We need the arm that links a swinging shaft to the bars carrying a bag gripper's tines. Take the shaft's axis as datum, x outward from the bag and y up. The shaft is 35 mm in diameter. Two horizontal bars, each 30 mm high, run parallel to the shaft; their inner faces lie in the plane x = 105, with centres at y = −174 and −259. The arm must hold shaft and bars rigidly together.

The bag bulges out to x = 60 from y = −145 downward, so stay clear of it. In the worst case one arm carries 500 N, straight down, at x = −101, which is where the tines' tips are. The whole fork swings 40° for every bag. It works in dust and gets hosed down. We build 3,200 arms a year.

The load hangs well inside the bars, so the arm is a hook in bending. A flat plate does this, drawn here in 12 mm S235, laser cut, welded to shaft and bars, and zinc plated against the hosing.

Beside the bars the arm is 35 mm wide, from x = 70 to 105. There the moment is 500 × (87.5 + 101) = 94 N m. The section modulus is 12 × 35² / 6 = 2,450 mm³, so the stress is 38 MPa, far below the steel's 235. But it comes and goes with every bag, millions of times, so the fatigue of the welds sets the limit. Where a bar is welded to a plate's edge with no rounded transition, about 40 MPa is safe for two million loads, and 0.74 × 40 = 30 MPa for any number. The arm as drawn misses this. Its plate must be 20 mm thick instead of 12, which brings the stress down to 38 × 12 / 20 = 23 MPa, and the weld ends at the upper bar must be free of undercut.

The outer edge runs straight at x = 105 past both bars, so they lie flat against it for welding. The inner edge is hollowed with a 60 mm radius, which leads it round the bulging bag. The hole is 35.4 mm, so the arm slides along the shaft to its place, and 13 mm of metal is left round it for the weld.

CAD program (CadQuery, mm):

```python
"""Fork arm."""

import math
import cadquery as cq


def polar(r, angle, about=(0, 0)):
    return (about[0] + r * math.cos(math.radians(angle)), about[1] + r * math.sin(math.radians(angle)))


SHAFT_BODY = 35
FORK_T = 12
FORK_OUT = 105
COMB_H = 30
COMB_LEVELS = (-174, -259)


def belt(*circles):
    """The outline of a belt laid anticlockwise round circles (x, y, r); a negative r is a hollow."""
    normals = [math.degrees(math.atan2(b[1] - a[1], b[0] - a[0]) - math.acos((a[2] - b[2]) / math.dist(a[:2], b[:2])))
               for a, b in zip(circles, circles[1:] + circles[:1])]
    path = cq.Workplane("XY").moveTo(*polar(circles[0][2], normals[-1], circles[0]))
    for k, a in enumerate(circles):
        on, off = normals[k - 1], normals[k]
        if k > 0:
            path = path.lineTo(*polar(a[2], on, a))
        wrap = (off - on) % 360 if a[2] > 0 else -((on - off) % 360)
        path = path.threePointArc(polar(a[2], on + wrap / 2, a), polar(a[2], off, a))
    return path.close()


heel = COMB_LEVELS[1] - COMB_H / 2
outline = belt((0, 0, 31), (10, -160, -60), (FORK_OUT - 29, heel, 6), (FORK_OUT - 6, heel, 6), (FORK_OUT - 80, -150, 80))
arm = outline.moveTo(0, 0).circle(SHAFT_BODY / 2 + 0.2).extrude(FORK_T)

result = arm
```
